The inner door of an incubator is a toughened pane, 548 x 640 x 5 mm, with no holes at its hinge side, so a fitting at the top and bottom of that side must hold the pane and a 4 mm pivot pin. The pin's axis lies in the pane's middle plane, 2 mm in from the side edge, and a washer runs on the fitting 8 mm beyond the top or bottom edge; the glass may touch only a 1 mm silicone lining, with a 1 mm steel pressure plate in front, and a gasket behind the pane rounds the corner at 46 mm radius about a point 52 mm from the side edge and 50 mm from the top or bottom edge. The cabinet's frame is 10 mm behind the pane, the door weighs 4.5 kg, which puts 44 N on the lower pivot and 44 x 272/656 = 18 N sideways on each, and 2,000 are needed a year.

Without holes in the glass, the fitting has to grip the pane's edge. It is a block of 6061-T6, 26 x 15 x 20 mm, with a slot 8 mm wide: 5 mm of glass, two linings and the pressure plate.

Two M4 set screws in the front jaw push on the plate, which spreads their points over the lining. That jaw is 4 mm thick to give them thread. The rear jaw needs none and is 3 mm, which leaves 6 mm to the frame.

The jaws reach 12 mm onto the pane. Their nearest corner is then 47.8 mm from the gasket's corner centre, so it clears the lip by under 2 mm.

The 7 mm bridge beyond the slot holds the pin. It has a hole near each end, 16 mm apart, so the same clamp turned over serves the other edge.

The block is sawn from bar, slotted on a mill, drilled in a jig and anodised.

The part in CadQuery (millimetres):

```python
"""Glass clamp. Straddles the pane's edge, which is z = 0; either end takes the pivot pin."""

import cadquery as cq

GLASS_T = 5
PAD, CLAMP_L, CLAMP_W, CLAMP_H, CLAMP_GRIP, CLAMP_JAW, CLAMP_PIN = 1, 26, 15, 20, 12, 3, 8
CLAMP_SLOT = GLASS_T + 3 * PAD

y = GLASS_T / 2 + PAD
back = y + CLAMP_JAW - CLAMP_W

slot = cq.Workplane("XY", origin=(0, y - CLAMP_SLOT, -CLAMP_GRIP)).box(
    CLAMP_L, CLAMP_SLOT, CLAMP_GRIP + PAD, centered=(True, False, False)
)

clamp = (
    cq.Workplane("XY", origin=(0, back, -CLAMP_GRIP))
    .box(CLAMP_L, CLAMP_W, CLAMP_H, centered=(True, False, False))
    .cut(slot)
    # pivot pin holes
    .copyWorkplane(cq.Workplane("XY", origin=(0, 0, CLAMP_H - CLAMP_GRIP)))
    .pushPoints([(-CLAMP_PIN, 0), (CLAMP_PIN, 0)])
    .hole(4)
    # set screws, through the front jaw only (-Y, away from the cabinet)
    .copyWorkplane(cq.Workplane("XZ", origin=(0, back, -CLAMP_GRIP / 2)))
    .pushPoints([(-6, 0), (6, 0)])
    .hole(4, CLAMP_W - CLAMP_JAW - CLAMP_SLOT)
)

result = clamp
```
